Around the sides and top of a hollow two-part grip runs a soft strip that stops a gloved or oily hand from slipping. Its channel in the grip is 8 mm wide, centred on the seam, with an oval floor of half axes 16.2 mm across and 36.8 mm up, and ends 25 mm below the grip's middle; under the floor is a 1.8 mm wall with a 2.4 mm gap along the seam, open to the hollow inside. At the channel's edges the grip's surface is about 18 mm from the middle at the sides. The strip has to stay in for the product's life, 30,000 products a year, though fingers push and peel at it.

The hand needs a surface that gives, so the strip is moulded in TPE as one horseshoe. It fills the 8 mm channel and stands about 1 mm proud of the grip at its edges, with a crown 1 mm higher in the middle. Five ridges on each side, 2 mm wide at 5.2 mm pitch, rise another 0.45 mm against slipping along the grip.

Glue would add a step and could peel. The strip has a root instead: a 2.4 mm neck through the seam's gap and, inside the wall, a bead 5 mm wide and 1.5 mm thick. The bead overlaps the wall by 1.3 mm on each side and is trapped when the halves close. It runs to both ends, where peeling would start.

The mould parts on the seam plane. Seen from there, band, neck and bead have no undercut, so two plain mould halves are enough.

The part in CadQuery (millimetres):

```python
"""Grip band."""

from math import radians, tan
import cadquery as cq

DOME_R = 20
DOME_L = 43
BAND_W, BAND_END = 8, -25
BAND_Y, BAND_Z, CROWN = 20.2, 40.5, 1         # half width and half height of the grip
RIDGES, RIDGE_PITCH, RIDGE_W, RIDGE_H = 5, 5.2, 2, 0.45
DRAFT = 0.75
SEAT_Y, SEAT_Z, RIM = 16.2, 36.8, 1.8         # floor of the band's groove, and the wall under it
NECK_W, BEAD_W, BEAD_H, ROOT_END = 2.4, 5, 1.5, -24   # the band's root runs to both its ends


def oval(half_y, half_z, height, draft=0):
    """An elliptic post to both sides of the seam; with a positive draft it narrows outward."""
    inset = height * tan(radians(draft))
    return (
        cq.Workplane("YZ")
        .ellipse(half_y, half_z)
        .workplane(offset=height)
        .ellipse(half_y - inset, half_z - inset)
        .loft()
        .mirror("YZ", union=True)
    )


def lane(width, end):
    """A slab on the seam, from its round lower end up past the grip."""
    return (
        cq.Workplane("XY")
        .box(width, 6 * DOME_R, 4 * DOME_L)
        .edges("|Y")
        .fillet(0.45 * width)
        .translate((0, 0, end + 2 * DOME_L))
    )


def crowned(proud):
    """The band's outer form; its crown falls by CROWN to the band's edges."""
    half_y, half_z, fall = BAND_Y + proud, BAND_Z + proud, 4 * CROWN
    return (
        cq.Workplane("YZ", origin=(-BAND_W, 0, 0))
        .ellipse(half_y - fall, half_z - fall)
        .workplane(offset=BAND_W)
        .ellipse(half_y, half_z)
        .workplane(offset=BAND_W)
        .ellipse(half_y - fall, half_z - fall)
        .loft()
    )


ridges = (
    cq.Workplane("XZ")
    .rarray(1, RIDGE_PITCH, 1, RIDGES)
    .rect(1.5 * BAND_W, RIDGE_W)
    .extrude(2 * DOME_R, both=True)
    .intersect(crowned(RIDGE_H))
)
neck = oval(SEAT_Y + 1, SEAT_Z + 1, NECK_W).intersect(lane(NECK_W, ROOT_END))
bead = oval(SEAT_Y - RIM, SEAT_Z - RIM, BEAD_W, DRAFT).intersect(lane(BEAD_W, ROOT_END - 1))
band = (
    crowned(0)
    .union(ridges)
    .intersect(lane(BAND_W, BAND_END))
    .cut(oval(SEAT_Y, SEAT_Z, BAND_W, -DRAFT))
    .union(neck)
    .union(bead)
    .cut(oval(SEAT_Y - RIM - BEAD_H, SEAT_Z - RIM - BEAD_H, BAND_W, -DRAFT))
)

result = band
```
